- Fixed outer gear for both stages of a small planetary gearbox, greased and enclosed.
- Datum: gearbox axis, z = 0 at the motor end; the next piece starts at z = 15.5.
- Planets: 17 teeth, module 0.4, 20°, three a stage on a 6 mm radius, at z = 1.2 to 4.4 and 8.2 to 11.4.
- Motor mount: spigot 20.24 mm across, reaching z = 1.0.
- Bearing shield: skirt 20.46 mm across, from z = 12.0 to the end; it must stay in line with the teeth.
- Housing: ribs at the top and bottom leave a gap 8.3 mm wide there, with its walls 13.03 mm or more off the axis. Beside the gap, the ribs' corners come within about 12 mm of the axis.
- Blocked output: 5.8 N at each planet of the second stage, 0.2 N m in all to be passed to the housing.
- 20,000 a year.

Planets of 3.4 mm pitch radius on a 6 mm orbit need a ring of 9.4 mm pitch radius: 47 teeth. One ring for both stages keeps them in line and saves a joint.

Acetal suits greased fine teeth and holds its size in damp air. The 23.2 mm outside leaves at least 1.6 mm behind the tooth roots and passes between the housing's ribs.

Two lugs, 8.1 mm wide and 6 mm long, stand in the gaps between the ribs. At 12 mm from the axis each takes 0.2 N m / 2 / 12 mm = 8 N.

The mould parts at z = 7.6, through the middle of the lugs and between the two stages, so each half forms the teeth of one stage and the outside tapers both ways. Both ends have 20.4 mm seats: the mount's spigot is free by 0.16 mm, and the shield's skirt is a 0.06 mm press.

The part in CadQuery (millimetres):

```python
"""Ring gear. One ring for both stages, with a seat for the motor mount at one end and for the bearing shield at the other.."""

from math import acos, cos, degrees, radians, sin, tan
import cadquery as cq

DRAFT = 0.6
LEAD_IN = 0.4
PLAY = 0.2
CAP_T = 1.5
POST_H = 6.8
CAN_L = 30.8
CAN_BOSS_H = 2
CAN_REAR = CAP_T + POST_H + PLAY
CAN_FRONT = CAN_REAR + CAN_L
FINE_M = 0.4
RING_Z = 47
FINE_THIN = 0.04  # off each tooth's thickness
PLANET_W = 3.2
DOWEL_L = 6
TOOTH_LEAD, BORE_LEAD = 0.3, 0.2  # chamfers on the ends of the teeth and on the small bores
CARRIER_FLOOR = 0.8  # the pins and the output shaft are pressed in until they stand on it
DOWEL_SEAT = DOWEL_L - PLANET_W - PLAY
CARRIER_T = DOWEL_SEAT + CARRIER_FLOOR
CARRIER_HUB_L = CARRIER_T + 0.3
RING_D, RING_SEAT, RING_TIP, RING_SPLIT = 23.2, 20.4, 9.1, 7.6
LUG_W, LUG_T, LUG_L, LUG_TO = 8.1, 2.5, 6, 13
MOUNT_T = 1
STAGE_1 = CAN_FRONT + CAN_BOSS_H + PLAY
CARRIER_1 = STAGE_1 + PLANET_W + PLAY
STAGE_2 = CARRIER_1 + CARRIER_T + PLAY
CARRIER_2 = STAGE_2 + PLANET_W + PLAY
RING_AT = CAN_FRONT + MOUNT_T
BUSH_AT = CARRIER_2 + CARRIER_HUB_L + PLAY
RING_L = BUSH_AT - RING_AT


def lean(height, angle=DRAFT):
    """What a drafted wall moves sideways over that height."""
    return height * tan(radians(angle))


def polar(radius, angle):
    return radius * cos(radians(angle)), radius * sin(radians(angle))


def turned(*points):
    """Solid of revolution about Z, from (radius, height) points."""
    return cq.Workplane("XZ").polyline(points).close().revolve(360, (0, 0), (0, 1))


def gear_section(module, teeth, thin, tip=None, root=None):
    """Involute teeth of 20 degrees, the first on +x. Small pinions are relieved under their base circle."""
    pitch = module * teeth / 2
    base = pitch * cos(radians(20))
    tip, root = tip or pitch + module, root or pitch - 1.25 * module
    start = max(base, root)

    def half_tooth(r):
        roll = acos(base / r)
        return 90 / teeth - degrees(thin / (2 * pitch) + tan(roll) - roll - tan(radians(20)) + radians(20))

    flank = start + 0.4 * (tip - start)
    section = cq.Workplane("XY").moveTo(*polar(root, -half_tooth(start)))
    for n in range(teeth):
        middle, following = n * 360 / teeth, (n + 1) * 360 / teeth
        if root < start:
            section = section.lineTo(*polar(start, middle - half_tooth(start)))
        section = (
            section
            .threePointArc(polar(flank, middle - half_tooth(flank)), polar(tip, middle - half_tooth(tip)))
            .threePointArc(polar(tip, middle), polar(tip, middle + half_tooth(tip)))
            .threePointArc(polar(flank, middle + half_tooth(flank)), polar(start, middle + half_tooth(start)))
        )
        if root < start:
            section = section.lineTo(*polar(root, middle + half_tooth(start)))
        section = section.threePointArc(polar(root, (middle + following) / 2), polar(root, following - half_tooth(start)))
    return section.close()


start, end, seat = CAN_BOSS_H - MOUNT_T + 0.1, CARRIER_2 - RING_AT, RING_SEAT / 2

ring = turned((0, 0), (RING_D / 2 - lean(RING_SPLIT), 0), (RING_D / 2, RING_SPLIT), (RING_D / 2 - lean(RING_L - RING_SPLIT), RING_L), (0, RING_L))
lugs = cq.Workplane("XY", origin=(0, 0, RING_SPLIT)).rarray(1, 2 * LUG_TO - LUG_T, 1, 2).box(LUG_W, LUG_T, LUG_L)
ring = (
    ring.union(lugs)
    .edges()
    .filter(lambda e: e.geomType() == "LINE" and abs(e.Center().z - RING_SPLIT - LUG_L / 2) < 0.1)
    .chamfer(LEAD_IN)
)

teeth = gear_section(FINE_M, RING_Z, -FINE_THIN, FINE_M * (RING_Z / 2 + 1.25), RING_TIP).extrude(RING_L)
bore = turned((0, 0), (seat + BORE_LEAD, 0), (seat, BORE_LEAD), (seat, start), (RING_TIP + TOOTH_LEAD, start), (RING_TIP - 0.1, start + TOOTH_LEAD + 0.1), (RING_TIP - 0.1, end), (seat, end),
              (seat, RING_L - BORE_LEAD), (seat + BORE_LEAD, RING_L), (0, RING_L))

result = ring.cut(teeth).cut(bore)
```
